Each guide link of a folding wheelchair seat needs a short pivot journal at both ends, which makes 8,000 a year. The journal stands fast in a round seat, 14.0 mm across and 3 mm deep; from the seat's mouth outward come a bush flange of 1 mm and then a plate of 8 mm, whose bush has a bore of 14.05 mm and an outside of 16 mm, and this plate must swing freely but not slide off. An M8 screw runs through the middle and clamps the journal down, while up to 3.7 kN act across it.

The screw should clamp and not carry the side load, so the sleeve itself has to stand in the seat. I turn it from C45 bar and zinc plate it.

From the seat's floor to the plate's far face is 3 + 1 + 8 = 12 mm. The journal is 12.4 mm long, so the plate keeps 0.4 mm of play however hard the screw is tightened. A flange 20 mm across and 2 mm thick keeps the plate on; it overlaps the 16 mm bush by 2 mm all round.

The outside is 13.98 mm, which slips into the seat and runs in the bush. With an 8.5 mm bore for the screw, 97 mm² remain, and 3.7 kN give 38 MPa in shear. The seat's wall sees 3,700 / (14 × 2.7) = 98 MPa, as the tip's chamfer takes 0.3 mm of the 3 mm depth. A small chamfer at the tip helps the sleeve find its seat.

CAD program (CadQuery, mm):

```python
"""Follower sleeve."""

import cadquery as cq

FOLLOWER_T = 8
FOLLOWER_PIN_D, FOLLOWER_SUNK = 14, 3  # the followers' sleeves stand in seats, which take their 3.7 kN of shear


def collar(d, length, flange, bore):
    """The outside and bore of a flanged sleeve that a screw draws tight as a pivot."""
    return (
        cq.Workplane("XY")
        .circle(d / 2)
        .extrude(length)
        .faces("<Z")
        .edges()
        .chamfer(0.3)
        .faces(">Z")
        .workplane()
        .circle(flange / 2)
        .extrude(2)
        .faces(">Z")
        .workplane()
        .hole(bore)
    )


result = collar(FOLLOWER_PIN_D - 0.02, FOLLOWER_SUNK + FOLLOWER_T + 1.4, 20, 8.5)
```
